The robot's radio needs a watertight home inside its left track loop, where stones and mud fly about.

Datum: the side plate's outer face; x rearward, z up from the lowest level you may use. The plate has 4.5 mm holes at x −34 and 56, z 25.5, for mounting, and a 10 mm cable hole at x −76, z 30.5. The cable's split rubber sleeve, 10.2 mm thick, runs on from that hole 20 mm into your box. You have x from −100 to 90, 72 mm outward and 85 mm up. A separate lid closes the top over 1.5 mm foam. It has 3.4 mm holes on 156 × 48 mm and will follow your outline.

Inside goes a radio of 82 × 40 × 50 mm, held by two M3 screws 70 mm apart. Two SMA jacks, made for a 4 mm wall and a 6.5 mm D-hole, carry a whip on the outward side and a stubby antenna in front. We must be able to leak-test the closed box. 60 a year.

One piece without seams is the surest way to keep water out, and at 60 a year a casting tool wouldn't pay. So the box is hollowed from a 6061 block, 172 × 64 × 71 mm, with one open side for the lid.

Each wall is as thick as its job asks. The floor has 5 mm for the radio's M3 threads. The wall toward the plate has 8 mm up to a height of 33 mm, to take the two M4 mounting threads, and 3 mm above. The ends are 4 mm, as the front jack wants. On the outer side a thicker land, behind a panel sunk by 1.2 mm, gives the whip's jack its 4 mm too. The D-shaped holes stop the jacks from turning.

The inner corners stay solid. They carry the lid's M3 threads, 7 mm deep, and the cable hole passes through one of them. Outside, that corner is rounded by only 2 mm: the 10 mm of the others would cut into the hole's mouth and leave up to 1.3 mm between box and plate. So 3 mm of flat face remain beside the hole, and the joint, wetted with anaerobic sealant, seals round it. The cable's sleeve is bedded in neutral silicone sealant through plate and box, with its slit and the cable inside it, so that the box can be leak-tested by itself. An M3 port in the outer wall serves the leak test.

The threads for radio, mounting and port run right through floor and walls. Their screws go in with medium threadlocker, which seals them.

CAD program (CadQuery, mm):

```python
"""Radio box.

X rearward, Z up from its foot, as in the brief; Y = 0 is the middle of its depth, the plate's face lies at Y = 32 and -Y is outward.
RADIO_AT, RADIO_SCREWS and RADIO_PORT are (rearward, up) from the robot's front axle.
"""

from math import sqrt
import cadquery as cq

PITCH = {2: 0.4, 2.5: 0.45, 3: 0.5, 4: 0.7, 5: 0.8, 6: 1.0}  # ISO 261 coarse


def corners_of(w, h):
    return [(i * w / 2, j * h / 2) for i, j in ((-1, -1), (1, -1), (1, 1), (-1, 1))]


RAIL_TOP = -41
SEAM_W = 1.5
SEAM_DEPTH = 0.6
RADIO_AT = (354, RAIL_TOP + 0.5)
RADIO_SIZE = (172, 64, 71)
RADIO_SCREWS, RADIO_PORT, RADIO_PORT_D = [(320, -15), (410, -15)], (278, -10), 10
LID_SCREWS, MODEM_SCREWS = corners_of(156, 48), [(-45, -2), (25, -2)]
WHIP_AT = (52, 38)
STUBBY_AT = (-4, 11)
JACK_WALL = 4
JACK_HOLE = 6.5
JACK_FLAT = 2.85
PANEL_DEPTH = 1.2
PORT_SCREW_AT = (-60, 32)
WALL_SEAMS, FOOT_NOTCH_X = (-66, 24), 21  # x of two shallow upright grooves in the outer wall, and of the notch at its foot

long, deep, high = RADIO_SIZE


def inner_side(points):
    return [(x - RADIO_AT[0], y - RADIO_AT[1]) for x, y in points]


def outer_wall():
    """Sketch in x, z on the outer wall; negative depths go into the box."""
    return cq.Workplane("XZ", origin=(0, -deep / 2, 0))


def plate_face():
    """Sketch in x, z on the plate's face; positive depths go into the box."""
    return cq.Workplane("XZ", origin=(0, deep / 2, 0))


def recess(w, h, r, at):
    return outer_wall().center(*at).rect(w, h).extrude(-PANEL_DEPTH).edges("|Y").fillet(r)


def d_shape(workplane, d, flat):
    """Round, with a flat toward the workplane's +Y."""
    half = sqrt((d / 2) ** 2 - flat**2)
    return workplane.moveTo(-half, flat).threePointArc((0, -d / 2), (half, flat)).close()


body = (
    cq.Workplane("XY")
    .box(long, deep, high, centered=(True, True, False))
    .edges("|Z and (>X or <Y)")
    .fillet(10)
    .edges("<X and >Y")
    .fillet(2)  # the last corner keeps the joint face flat round the cable hole
)

x, y = long / 2 - JACK_WALL, deep / 2 - 3
end, flank, land = 63, 13, deep / 2 - PANEL_DEPTH - JACK_WALL  # corners for the lid's screws, and a land for the whip's jack
thick = [(30, -y), (38, -land), (end + (x - end) * (y - land) / (y - flank), -land)]
for floor, inner, outer in ((5, y - 5, thick), (33, y, thick), (47, y, [(end, -y)])):
    points = [(-x, -flank), (-end, -y), *outer, (x, -flank), (x, flank), (end, inner), (-end, inner), (-x, flank)]
    body = body.cut(
        cq.Workplane("XY", origin=(0, 0, floor)).polyline(points).close().extrude(high - floor).edges("|Z").fillet(8.5)
    )

body = (
    body.cut(recess(48, 56, 3.5, (WHIP_AT[0] - 1, 36)))
    .cut(recess(13, 8, 3.2, (PORT_SCREW_AT[0], 6)))
    .cut(recess(20, 8, 3.5, (FOOT_NOTCH_X, 0)))
    .cut(outer_wall().pushPoints([(seam, high / 2) for seam in WALL_SEAMS]).rect(SEAM_W, high).extrude(-SEAM_DEPTH))
)

# port for the leak test
body = body.cut(outer_wall().pushPoints([PORT_SCREW_AT]).circle(3 / 2).extrude(-5))

# blind M3 threads for the lid, with the tap drill two pitches deeper
lid = cq.Workplane("XY", origin=(0, 0, high)).pushPoints(LID_SCREWS)
body = body.cut(lid.circle(3 / 2).extrude(-7))
body = body.cut(lid.circle((3 - PITCH[3]) / 2).extrude(-7 - 2 * PITCH[3]))

body = body.cut(plate_face().pushPoints(inner_side(RADIO_SCREWS)).circle(4 / 2).extrude(8))
body = body.cut(plate_face().pushPoints(inner_side([RADIO_PORT])).circle(RADIO_PORT_D / 2).extrude(deep / 2 - 10))

# SMA bulkhead jacks
whip = outer_wall().center(*WHIP_AT)
stubby = cq.Workplane("YZ", origin=(-long / 2, 0, 0)).center(*STUBBY_AT)
body = body.cut(d_shape(whip, JACK_HOLE, JACK_FLAT).extrude(land - deep / 2))
body = body.cut(d_shape(stubby, JACK_HOLE, JACK_FLAT).extrude(JACK_WALL))

result = body.cut(cq.Workplane("XY").pushPoints(MODEM_SCREWS).circle(3 / 2).extrude(5))
```
